Front cover of an outdoor robot; it holds the driving camera. Heights are from the ground, depths ahead of the bulkhead's face.

- Bulkhead: 266 wide, narrowing below 251 to 150 at 158. M5 nuts at (±90, 288), (±70, 380), (0, 178). Deck top at 408; above it the cover runs back to the hood's edge, 51 behind, up to 527.
- Camera: 38 × 30, height 372, front 65 ahead; 18 mm lens barrel, M3 screws at ±14.
- Metal strips lie on two cheeks, which start 82 from the middle, 47 ahead, and sweep back 25°. Above 430 they lean back 28°. Tapping screws 4.2: 9, 34 and 34 along at heights 208, 255 and 400, and 34 along, 42 above the crease.
- Label 92 × 146, leaning 23°, lower edge at 422, 72 ahead.
- Lamps start 106 from the middle, heights 470 to 532, 18 to 64 ahead. Their posts, 25 square, start 134 from the middle and reach up to 440, from 3 behind to 22 ahead.
- Rain, hand knocks; 20 a year.

Slanted faces, a camera seat and thirteen screw points in one cover would take many folded sheets and brackets. At 20 a year a mould isn't worth making, so I print it in PA12 powder. The open back lets the powder out.

The shell is 3 mm thick, built from three flat-sided bodies: the main cover with its cheeks, a spine down the middle, and a plinth that gives the label its slope. The spine stands 82 mm ahead of the bulkhead. The camera looks out of a recess 14 mm deep in it, which shelters the lens from knocks.

Four short M5 screws sit at the bottom of 17 mm posts, on floors 6 mm thick. The chin's screw clamps a post 54 mm long. Bosses of 11 mm behind the cheeks take the strips' tapping screws. A 1.5 mm gap to the hood allows for the print's tolerance.

The plinth rises to 556, because the label reaches 422 + 146 × cos 23° = 556. If it ended at 523, just under the cover's top, the label's top 36 mm would stand free, where a hand knock can snap or peel it. Above the cover's top the plinth has a back wall of its own, 34 mm ahead of the hood's edge, and stays open to the cover below, so that its powder comes out too.

CAD program (FreeCAD, mm):

```python
"""Nose. It faces -y, and z is the height from the ground; the bulkhead's face lies at y = -313."""

import FreeCAD as App
import Part
from FreeCAD import Vector
from math import cos, radians, sin, tan

SIDES = (1, -1)
UP, DOWN, AHEAD, BEHIND = Vector(0, 0, 1), Vector(0, 0, -1), Vector(0, -1, 0), Vector(0, 1, 0)
SHEET = 3
THIN_BEND = 2
SHELL = 3  # wall of printed covers
SHIM = 1  # gap a side between the cover and the lamps' posts
CLEAR = {3: 3.4, 4: 4.5, 5: 5.5, 6: 6.6, 8: 9, 10: 11}
PILOT = {2.9: 2.3, 4.2: 3.3}  # holes for tapping screws
FRAME_FRONT = -310
DECK_Z = 405
DECK_TOP = DECK_Z + SHEET
BULKHEAD_Y = FRAME_FRONT - SHEET
NOSE_X, NOSE_FACE, NOSE_BOTTOM, NOSE_CREASE, NOSE_TOP = 134, -360, 157, 430, 527
CHEEK_X, CHEEK_SWEEP, CHEEK_LEAN, CHIN_KNEE, CHIN_TIP = 82, 25, 28, 251, 168
SPINE_X, SPINE_Y, SPINE_TOP, SPINE_SLOPE = 48, -395, 400, 15
DRIVING_CAMERA_Z, RECESS_DEPTH = 372, 14
NOSE_SCREWS, CHIN_SCREW, NOSE_FLOOR, CHIN_BOSS = [(s * x, z) for s in SIDES for x, z in ((90, 288), (70, 380))], (0, 178), 6, 54
STRIP_WIDTH, STRIP_SCREWS, STRIP_TOP_SCREW = 56, [(9, 208), (34, 255), (34, 400)], (6, 42)
LABEL_LEAN, PLINTH_TOP = 23, 556  # the plinth backs the label up to its upper edge
HOOD_TOP = 627
HOOD_LIP = -262


def polar(r, angle):
    return r * cos(radians(angle)), r * sin(radians(angle))


def cheek_turn(lean):
    return App.Rotation(Vector(0, 0, 1), CHEEK_SWEEP) * App.Rotation(Vector(1, 0, 0), 90 - lean)


CHEEK_PLANE = App.Placement(Vector(CHEEK_X, NOSE_FACE, 0), cheek_turn(0))


def normal_of(plane):
    return plane.Rotation.multVec(Vector(0, 0, 1))


def beyond_bend():
    """The plane of the strip's flange above its bend; its origin is the middle of the flange's root."""
    root = NOSE_CREASE - THIN_BEND * tan(radians(CHEEK_LEAN) / 2)
    back, rise = polar(THIN_BEND, CHEEK_LEAN)
    origin = CHEEK_PLANE.multVec(Vector(STRIP_WIDTH / 2, root + rise, back - THIN_BEND))
    return App.Placement(origin, cheek_turn(CHEEK_LEAN))


def rod(point, way, d, z0, z1):
    return Part.makeCylinder(d / 2, z1 - z0, point + way * z0, way)


def block(x0, x1, y0, y1, z0, z1):
    return Part.makeBox(x1 - x0, y1 - y0, z1 - z0, Vector(x0, y0, z0))


def faceted(facets, inset=0, edge=0):
    """The convex body behind facets (point, outward normal) and their mirror images in x."""
    facets = facets + [(Vector(-p.x, p.y, p.z), Vector(-n.x, n.y, n.z)) for p, n in facets if n.x]
    solid = block(-1500, 1500, -1500, 1500, -1500, 1500)
    for point, normal in facets:
        way = Vector(normal).normalize()
        beyond = block(-4000, 4000, -4000, 4000, 0, 4000)
        beyond.Placement = App.Placement(point - way * inset, App.Rotation(UP, way))
        solid = solid.cut(beyond).Solids[0]
    if edge:
        solid = solid.makeFillet(edge, solid.Edges)
    return solid


upper = beyond_bend()


def strip_seats(side):
    """Where the white strip's screws enter the nose."""
    seats = [(CHEEK_PLANE, spot) for spot in STRIP_SCREWS] + [(upper, STRIP_TOP_SCREW)]
    flip = lambda v: Vector(side * v.x, v.y, v.z)
    return [(flip(plane.multVec(Vector(x, y, 0))), flip(normal_of(plane))) for plane, (x, y) in seats]


body = [(Vector(0, NOSE_FACE, 0), AHEAD), (CHEEK_PLANE.Base, normal_of(CHEEK_PLANE)), (upper.Base, normal_of(upper)),
        (Vector(0, NOSE_FACE, NOSE_CREASE), Vector(0, *polar(1, 180 - CHEEK_LEAN))),
        (Vector(NOSE_X - SHIM, 0, 0), Vector(1, 0, 0)),
        (Vector(NOSE_X, 0, CHIN_KNEE), Vector(CHIN_KNEE - CHIN_TIP, 0, CHEEK_X - NOSE_X)),
        (Vector(0, 0, NOSE_BOTTOM), DOWN), (Vector(0, 0, NOSE_TOP), UP), (Vector(0, 0, 0), BEHIND)]
spine = [(Vector(0, SPINE_Y, 0), AHEAD), (Vector(SPINE_X, SPINE_Y, 0), Vector(4, -1, 0)),
         (Vector(0, SPINE_Y, SPINE_TOP), Vector(0, *polar(1, 90 + SPINE_SLOPE))),
         (Vector(0, SPINE_Y, 198), Vector(0, -1, -1)),
         (Vector(0, 0, NOSE_BOTTOM + 6), DOWN), (Vector(0, -346, 0), BEHIND)]
plinth = [(Vector(0, -385, 422), Vector(0, *polar(1, 180 - LABEL_LEAN))), (Vector(44, 0, 0), Vector(1, 0, 0)),
          (Vector(0, 0, 416), DOWN), (Vector(0, 0, PLINTH_TOP), UP), (Vector(0, -296, 0), BEHIND)]
recess = SPINE_Y + RECESS_DEPTH
skin = faceted(body, edge=2.5).multiFuse([faceted(spine, edge=4), faceted(plinth, edge=2)])
seats = strip_seats(1) + strip_seats(-1)

inside = block(-38, 38, SPINE_Y + 1, recess + SHELL, DRIVING_CAMERA_Z - 23, DRIVING_CAMERA_Z + 23)
posts = [rod(Vector(x, BULKHEAD_Y, z), AHEAD, 17, 0, 90) for x, z in NOSE_SCREWS + [CHIN_SCREW]]
posts += [rod(point, way, 11, -14, 0) for point, way in seats]
inside = inside.multiFuse(posts)

hollow = faceted(body, SHELL).multiFuse([faceted(spine, SHELL), faceted(plinth, SHELL)])
part = skin.cut(hollow.cut(inside))

cuts = [block(-200, 200, BULKHEAD_Y, 10, 0, DECK_TOP + 1),
        block(-200, 200, HOOD_LIP - 1.5, 10, 0, HOOD_TOP)]
window = block(-35, 35, SPINE_Y, recess, DRIVING_CAMERA_Z - 20, DRIVING_CAMERA_Z + 20)
corners = [e for e in window.Edges if e.BoundBox.YLength > RECESS_DEPTH / 2]
cuts.append(window.makeFillet(4, corners))
for x, d in ((0, 18.5), (-14, CLEAR[3]), (14, CLEAR[3])):
    cuts.append(rod(Vector(x, recess, DRIVING_CAMERA_Z), BEHIND, d, 0, SHELL))
for z in (214, 338):
    cuts.append(block(-40, 40, SPINE_Y, SPINE_Y + 1, z - 1, z + 1))
for (x, z), floor in [(spot, NOSE_FLOOR) for spot in NOSE_SCREWS] + [(CHIN_SCREW, CHIN_BOSS)]:
    cuts.append(rod(Vector(x, BULKHEAD_Y, z), AHEAD, 6, 0, floor))
    cuts.append(rod(Vector(x, BULKHEAD_Y, z), AHEAD, 11, floor, 90))
for point, way in seats:
    cuts.append(rod(point, way, PILOT[4.2], -14, 0))
for tool in cuts:
    part = part.cut(tool)

result = part.removeSplitter()
Part.show(result)
```
